To close a cable clamp at either of two places on a robot, the tighter one inside a narrow column, a cap is needed that presses a slit rubber grommet round a 21 mm cable bundle; the grommet suits a 24 mm hole in a 10 mm plate, and its wall is 1.8 mm when free. Measured from the bundle's middle, where the two clamp halves meet on a flat face, the fixed half has two clear holes for M4 at ±16.5 mm, whose screws arrive from its side and reach 10 to 10.5 mm past the face. The column's wall is 19.8 mm away straight ahead, and its sides slant in, from 19.5 mm ahead at 14 mm off the middle to 5.5 mm ahead at 27 mm; the cap enters through a 46 mm opening; it resists only cable twist, and 1,000 are made yearly.

Nobody can hold nuts inside the column, so the cap itself carries the threads. It is laser cut from 10 mm 6061 plate, the thickness that the grommet fits, then drilled and tapped M4 in a jig.

Its half round has a radius of 12 mm. With the two halves closed face to face, the rubber wall goes from 1.8 to 1.5 mm. The squeeze is therefore set by the shape and not by how hard the fitter turns the screws.

The ears are 10 mm high, so the screws use the full thread and stand out by 0.5 mm at most. Between them the cap rises in an arc to 16 mm, which keeps 4 mm of metal over the grommet and stays 3.8 mm clear of the column's wall. The tightest place is at the ears: their rounded corners pass the column's slanting sides with 2.1 mm to spare. At 42 mm wide it passes the opening with 2 mm to spare on each side.

CAD program (FreeCAD, mm):

```python
"""Clamp cap."""

import math

import FreeCAD as App
import Part
from FreeCAD import Vector

UP = Vector(0, 0, 1)
BACK = Vector(0, 1, 0)

PLATE = 10
CLAMP_HALF, CLAMP_CAP, CLAMP_BORE, CLAMP_SCREWS = 21, 10, 24, 16.5  # the two clamps of the harness
TAP_SIZE = 4
CAP_TAPS = [Vector(x, 0, PLATE / 2) for x in (-CLAMP_SCREWS, CLAMP_SCREWS)]


def clamp_half(back):
    """Half of a harness clamp, on one side of the parting face through the bundle's middle; the ears end at y = back, and the arc between them rises past it."""
    bore = CLAMP_BORE / 2
    outer = bore + 4
    corner = 2
    foot = math.sqrt(outer**2 - back**2)  # where the arc meets the ears
    side = CLAMP_HALF - corner
    bend = corner * math.sqrt(0.5)

    def line(x1, y1, x2, y2):
        return Part.LineSegment(Vector(x1, y1, 0), Vector(x2, y2, 0)).toShape()

    def arc(x1, y1, x2, y2, x3, y3):
        return Part.Arc(Vector(x1, y1, 0), Vector(x2, y2, 0), Vector(x3, y3, 0)).toShape()

    outline = Part.Wire([
        line(bore, 0, CLAMP_HALF, 0),
        line(CLAMP_HALF, 0, CLAMP_HALF, back - corner),
        arc(CLAMP_HALF, back - corner, side + bend, back - corner + bend, side, back),
        line(side, back, foot, back),
        arc(foot, back, 0, outer, -foot, back),
        line(-foot, back, -side, back),
        arc(-side, back, -side - bend, back - corner + bend, -CLAMP_HALF, back - corner),
        line(-CLAMP_HALF, back - corner, -CLAMP_HALF, 0),
        line(-CLAMP_HALF, 0, -bore, 0),
        arc(-bore, 0, 0, bore, bore, 0),
    ])
    return Part.Face(outline)


part = clamp_half(CLAMP_CAP).extrude(UP * PLATE)
part = part.cut([Part.makeCylinder(TAP_SIZE / 2, CLAMP_CAP, p, BACK) for p in CAP_TAPS])

result = part
Part.show(result)
```
